A small worm motor opens each door leaf of a delivery robot. This gear passes its torque to the door's upright shaft, through a tolerance ring that slips if somebody forces the leaf.

- Pinion: steel, module 1, 20 teeth, 20 degrees, 8 mm face; centre distance 25 mm. Its face starts level with the shoulder of the shaft seat and runs toward the circlip.
- Shaft seat: 15.96 mm across, between a shoulder and a circlip 16.1 mm apart. The gear goes on from the circlip's end.
- Tolerance ring: 3 mm wide, for a 16 mm shaft and a 17.5 mm housing. It slips at 1.5 N m within 15 per cent and sits midway along the seat.

When it slips, the gear turns on the shaft. In normal use it swings 110 degrees and back, 100,000 times, with little grease. Four per robot, 4,000 a year.

The centre distance asks for 30 teeth at module 1. The highest torque is 1.5 × 1.15 = 1.73 N m, or 115 N at the 15 mm pitch radius. Over an 8 mm face that is about 40 MPa at the tooth root, low enough for free-cutting brass. Brass also runs well on a steel pinion with little grease, and it turns and hobs quickly.

A hub, 26 mm across, extends the gear to 16 mm, so it fills the seat with 0.1 mm of end play and can't tilt. It is smaller than the 27.5 mm root circle, so the hob runs out freely.

The bore is 16 mm, a sliding fit on the seat, with a 0.5 mm chamfer at the hub's end. Midway, a groove 17.5 mm across and 3.2 mm wide holds the tolerance ring; the wall outside it is still 4.25 mm thick. Each tooth is 0.1 mm thinner than standard, to give backlash.

The model, in FreeCAD:

```python
"""Door gear. It drives the shaft through a tolerance ring, which slips before a hand on the open leaf can strip the worm."""

import FreeCAD as App
import Part
from FreeCAD import Vector
from math import acos, cos, degrees, radians, sin, tan

LEAD_IN = 0.5
SHAFT_D = 16
MODULE = 1
GEAR_TEETH = 30
BACKLASH = 0.1
FACE_W = 8
HUB_L = 8
GEAR_HUB = 26
CLUTCH_D = 17.5
CLUTCH_GROOVE_W = 3.2


def polar(length, angle):
    return Vector(length * cos(radians(angle)), length * sin(radians(angle)), 0)


def spline(points):
    curve = Part.BSplineCurve()
    curve.interpolate(points)
    return curve.toShape()


def spur_outline(teeth):
    """Involute teeth of 20 degrees, ISO 53."""
    pitch_r = MODULE * teeth / 2
    base_r, tip_r, root_r = pitch_r * cos(radians(20)), pitch_r + MODULE, pitch_r - 1.25 * MODULE
    involute = lambda r: degrees(tan(acos(base_r / r)) - acos(base_r / r))
    half = lambda r: 90 / teeth - degrees(BACKLASH / 2 / pitch_r) + involute(pitch_r) - involute(max(r, base_r))
    flank = (base_r, pitch_r, pitch_r + MODULE / 2, tip_r)
    edges = []
    for k in range(teeth):
        spot = lambda r, side, tooth=k: polar(r, 360 * tooth / teeth + side * half(r))
        edges += [
            Part.LineSegment(spot(root_r, -1), spot(base_r, -1)).toShape(),
            spline([spot(r, -1) for r in flank]),
            Part.Arc(spot(tip_r, -1), spot(tip_r, 0), spot(tip_r, 1)).toShape(),
            spline([spot(r, 1) for r in reversed(flank)]),
            Part.LineSegment(spot(base_r, 1), spot(root_r, 1)).toShape(),
            Part.Arc(spot(root_r, 1), spot(root_r, 0, k + 0.5), spot(root_r, -1, k + 1)).toShape(),
        ]
    return Part.Face(Part.Wire(edges))


gear = spur_outline(GEAR_TEETH).extrude(Vector(0, 0, FACE_W))
gear = gear.fuse(Part.makeCylinder(GEAR_HUB / 2, FACE_W + HUB_L)).removeSplitter()

bore = Part.makeCylinder(SHAFT_D / 2, FACE_W + HUB_L + 2, Vector(0, 0, -1))
lead_in = Part.makeCone(SHAFT_D / 2, SHAFT_D / 2 + LEAD_IN, LEAD_IN, Vector(0, 0, FACE_W + HUB_L - LEAD_IN))
groove = Part.makeCylinder(CLUTCH_D / 2, CLUTCH_GROOVE_W, Vector(0, 0, (FACE_W + HUB_L - CLUTCH_GROOVE_W) / 2))
gear = gear.cut(bore).cut(lead_in).cut(groove)

result = gear
Part.show(result)
```
